A gantry's legs stand on square foot tubes, and each tube needs a plate under both ends to anchor it to a concrete floor. The same plate is to hold cable ducts down.

Datum: the plate's middle, x across the tube.
- Foot tube 200 wide, centred on x = 0; its end lies 80 from the middle along the tube
- Two M20 anchors at x = ±135, washers 37 across
- Some plates also carry upright ribs, 10 thick, at 50 either side of the anchors' line, reaching from the tube's side to x = ±160
- Ducts and trays up to 200 wide cross in the tube's place
- Worst load: 32 kN down at the toe, 12 kN up at the heel
- Dry hall; 720 a year

The heel decides the thickness, because there the anchors hold the leg down. Each takes 6 kN at 35 mm from the tube's side, which is 210 N m. Across a plate 200 wide and 15 thick that gives 28 MPa, so mild steel is enough. At the toe, 32 kN on 330 x 200 presses the concrete with only 0.5 MPa.

The length of 330 leaves 30 beyond each anchor's centre and carries the ribs with 5 to spare. The width of 200 puts 20 of plate in front of the tube's end, as a ledge for the weld. The holes are 22, the normal clearance for M20.

It is a flat laser-cut blank with corners rounded to 15. It is symmetrical, so it cannot be welded on the wrong way round, and it fits legs and ducts alike.

CAD program (FreeCAD, mm):

```python
"""Leg plate."""

import FreeCAD as App
import Part
from FreeCAD import Vector


def grid(us, vs):
    return [(u, v) for u in us for v in vs]


def both(half):
    return (-half, half)


CLEAR = {3: 3.4, 5: 5.5, 6: 6.6, 8: 9, 10: 11, 12: 13.5, 16: 17.5, 20: 22}  # ISO 273
PLATE = 15
LEG_ANCHORS = grid(both(135), [0])

size = (330, 200)
thickness = PLATE
radius = 15
hole = CLEAR[20]
spots = LEG_ANCHORS

plate = Part.makeBox(size[0], size[1], thickness, Vector(-size[0] / 2, -size[1] / 2, 0))
corners = [e for e in plate.Edges if abs(e.CenterOfMass.z - thickness / 2) < 1e-6]
plate = plate.makeFillet(radius, corners)
for x, y in spots:
    plate = plate.cut(Part.makeCylinder(hole / 2, thickness + 2, Vector(x, y, -1)))

result = plate
Part.show(result)
```
